A crane's slewing column has two upright 15 mm cheeks, 276 mm apart inside, and this part ties them together at the back. Measure from the winch drum's axis between them. The drum's flanges are 240 mm across. Hoses leave sideways through lined holes in both cheeks, whose linings reach 208 mm behind the axis and lie 95 mm below it. The cheeks' rear edges lean forward as they rise, and pass 224 mm behind at 120 mm up. The boom's tail swings down to 220 mm above. Slewing pushes the boom sideways with about 2.3 kN, which reaches the cheeks at the boom's pin, 285 mm above the axis. The cheeks are welded to the column's base 182 mm below the axis. It stands in the open; 200 are built a year.

The job is to keep two tall plates from leaning over together. A flat plate between them does that in its own plane, where it is stiffest. Its lower edge is free, so it works as a rung between the cheeks. The sideways 2.3 kN, 467 mm above the cheeks' feet, makes 1.07 kN m, and at most half of that bends each end of the plate. On a section 12 mm thick and 240 mm high that is under 5 MPa, so strength doesn't set the 12 mm. S355 welds well to the cheeks and is already on the laser bed.

Position matters more. The front face stands 213 mm behind the drum's axis, 5 mm clear of the hose linings and 93 mm clear of the flanges.

The plate is 240 mm high, centred on the drum's height. At its top edge the cheeks' sloping rims have come forward to the plate's rear face, so any more height would stand out behind them. That top is also 100 mm below the boom's lowest sweep. It is a plain rectangle without holes, welded down both sides.

CAD program (FreeCAD, mm):

```python
"""Column back.

x runs across the crane and y is the height above the ground, with the winch drum's axis at y = 1000. The rear face lies on z = 0, and z points forward.
"""

import FreeCAD as App
import Part
from FreeCAD import Vector

CHEEK_IN = 138

back = Part.makeBox(2 * CHEEK_IN, 1120 - 880, 12, Vector(-CHEEK_IN, 880, 0))

result = back
Part.show(result)
```
